Middle section of the sealed camera head on a robotic mower. It holds the computer board and joins the head's other parts. Datum: the ground under the rear axle's middle, y rearward, z up (mm).
- Below: the foot's flat top at z 226.
- Above: a metal cap, 122 wide, meets it at z 252.5.
- Front: the camera frame meets it at y -324. The head ends at y -261.
- Board: underside at z 236, four ST2.9 screws at (±20.5, -305) and (±20.5, -283).
- Two ST3.5 screws from below at (±46, -292) tie foot, housing and cap; the cap's bosses end at z 241.
- Two M4 screws from above at (±34, -273) clamp the whole head to the mower; the cap's bosses end at z 255.
- Leads enter through a rubber seal in a 28 x 24 opening centred at (0, -295).
- Sun and hose. 60,000 a year.

Board and cameras have to go in before the head is closed, so this part is a shallow tub, open above and in front. It is moulded in ASA for the sun, with walls and floor of about 2.3.

The M4 screws would crush a hollow box. Two posts, 8.4 across at the floor, therefore rise to 255 and meet the cap's bosses, and the clamping force runs from metal through solid plastic to the foot. Their holes taper from 5, so the screws pass freely.

Two more posts end at 241 under the cap's other bosses. Their holes, 4.3 at the top, let the long screws pass freely and bite in the cap. Four short posts carry the board at 236, with pilot holes of 2.3.

The lead opening is cut through the floor with rounded corners, because a rubber seal can't close round a sharp one. The joints to cap, frame and foot are flat lands for a bead of sealant. That alone doesn't keep the hose out: water can run down past the M4 screws from above, or up the tie screws' holes from the foot, and dry contact at 255 and 241 alone wouldn't surely stop it from reaching the board. The tops of these four posts, rings about 1.5 wide, therefore get a closed ring of sealant too before the cap goes on. The tie screws are driven while it is still wet, so that it squeezes out to a film and the posts still bear on the cap's bosses.

The part in build123d (millimetres):

```python
"""Head housing."""

import math
from build123d import *

def tan(degrees):
    return math.tan(math.radians(degrees))


def both(half):
    """A whole outline, or a whole set of places, from the half at +x."""
    return [*half, *[(-p[0], *p[1:]) for p in reversed(half) if p[0]]]


def rect(x0, y0, x1, y1, radius=0):
    return [(x0, y0, radius), (x1, y0, radius), (x1, y1, radius), (x0, y1, radius)]


DRAFT = 1  # degrees
BIG, SMALL = (2.8, 4, 7.6), (2.3, 3.3, 6.2)  # for ST3.5 and ST2.9
HEAD_SCREWS_REAR = both([(34, -273, 223)])
HEAD_PLUG = rect(-14, -307, 14, -283, 3)  # the way of the head's leads, through which their connectors pass
HEAD_WALL = 2.3
NECK_Z = (186, 226)
HEAD_SECTION = [(54, 226), (60.6, 233), (61, 252.5), (60.95, 254), (45, 263.5)]  # half of it, in (x, z)
HEAD_Y = (-336, -324, -261)  # face, back of the face's frame, rear
HEAD_SEAM, HEAD_TOP = HEAD_SECTION[2][1], HEAD_SECTION[-1][1]
HEAD_PLAN = [(70, -323.9), (70, -279), (52, HEAD_Y[2])]
HEAD_TIES, HEAD_TIE_Z = both([(46, -292)]), 241  # screws from below that hold foot, housing and cap together
VISION_Z = 236
VISION_SCREWS = both([(20.5, -305), (20.5, -283)])


def outline(corners, grow=0, z=0):
    """A closed wire through corners (x, y) or (x, y, radius), moved outward by grow."""
    points = [Vector(c[0], c[1], z) for c in corners]
    hand = math.copysign(1, sum(a.cross(b).Z for a, b in zip(points, points[1:] + points[:1])))
    edges, ends = [], []
    for k, corner in enumerate(corners):
        come, go = (points[k] - points[k - 1]).normalized(), (points[(k + 1) % len(points)] - points[k]).normalized()
        turn = math.atan2(come.cross(go).Z, come.dot(go))
        at = points[k] + (come + go).normalized().cross(Vector(0, 0, hand)) * (grow / math.cos(turn / 2))
        radius = max(corner[2] + grow * hand * math.copysign(1, turn), 0.25) if len(corner) > 2 and corner[2] else 0
        run = radius * math.tan(abs(turn) / 2)
        ends.append((at - come * run, at + go * run))
        if radius:
            edges.append(Edge.make_three_point_arc(ends[-1][0], at + (go - come).normalized() * (radius / math.cos(turn / 2) - radius), ends[-1][1]))
        else:
            edges.append(None)
    lines = [Edge.make_line(a[1], b[0]) for a, b in zip(ends, ends[1:] + ends[:1])]
    return Wire([e for pair in zip(edges, lines) for e in pair if e is not None])


def stack(corners, levels, plane=Plane.XY):
    """One outline lofted straight through levels (z, grow)."""
    return Solid.make_loft([plane * outline(corners, grow, z) for z, grow in levels], ruled=True)


def prism(corners, z0, z1, grow=0, draft=DRAFT, plane=Plane.XY, at=None):
    """An outline that holds at z0 (or at the height given) and leans in by the draft toward z1."""
    if not draft:
        return Solid.extrude(Face(plane * outline(corners, grow, z0)), plane.z_dir * (z1 - z0))
    lean = math.copysign(1, z1 - z0) * tan(draft)
    return stack(corners, [(z, grow - (z - (z0 if at is None else at)) * lean) for z in (z0, z1)], plane)


def peg(x, y, z0, z1, d, draft=DRAFT, plane=Plane.XY):
    """A round boss or core pin, d across at z0, that narrows toward z1."""
    base = Plane(plane.from_local_coords((x, y, z0)), plane.x_dir, plane.z_dir * math.copysign(1, z1 - z0))
    height = abs(z1 - z0)
    return Solid.make_cone(d / 2, d / 2 - height * tan(draft), height, base) if draft else Solid.make_cylinder(d / 2, height, base)


def one(shape):
    """The largest solid of a boolean's result."""
    return max((s for part in (shape if isinstance(shape, list) else [shape]) for s in part.solids()), key=lambda s: s.volume)


def cut(*shapes):
    add(list(shapes), mode=Mode.SUBTRACT)


FRONT = Plane.XZ  # outlines in (x, z); its heights are -y


def head_body(grow=0):
    return one(prism(both(HEAD_SECTION), 250, 340, grow, 0, FRONT))


floor = NECK_Z[1] + HEAD_WALL
with BuildPart() as housing:
    add(one(head_body() & prism(both(HEAD_PLAN), HEAD_SEAM, 220, draft=0.8)))
    tub = [(53.3, floor), (58.3, 233.8), (58.9, 262)]
    cut(one(prism(both(tub), 250, 340, draft=0, plane=FRONT) & prism([(x, y - 9 * (y < -300)) for x, y in both(HEAD_PLAN)], 262, 220, -HEAD_WALL, 0.8, at=HEAD_SEAM)))
    add([peg(x, y, floor - 1, HEAD_TOP - 8.5, 8.4, 0.5) for x, y, _ in HEAD_SCREWS_REAR] + [peg(x, y, floor - 1, HEAD_TIE_Z, 8) for x, y in HEAD_TIES])  # each top gets a closed ring of sealant under the cap's boss
    add([peg(x, y, floor - 1, VISION_Z, SMALL[2] + 0.3) for x, y in VISION_SCREWS])
    cut(*(peg(x, y, 260, 220, 5, 0.5) for x, y, _ in HEAD_SCREWS_REAR), *(peg(x, y, HEAD_TIE_Z, 220, BIG[1] + 0.3, 0.5) for x, y in HEAD_TIES))
    cut(*(peg(x, y, VISION_Z, NECK_Z[1] + 1.3, SMALL[0], 0.5) for x, y in VISION_SCREWS), prism(HEAD_PLUG, 220, 232, draft=0))

result = housing.part
```
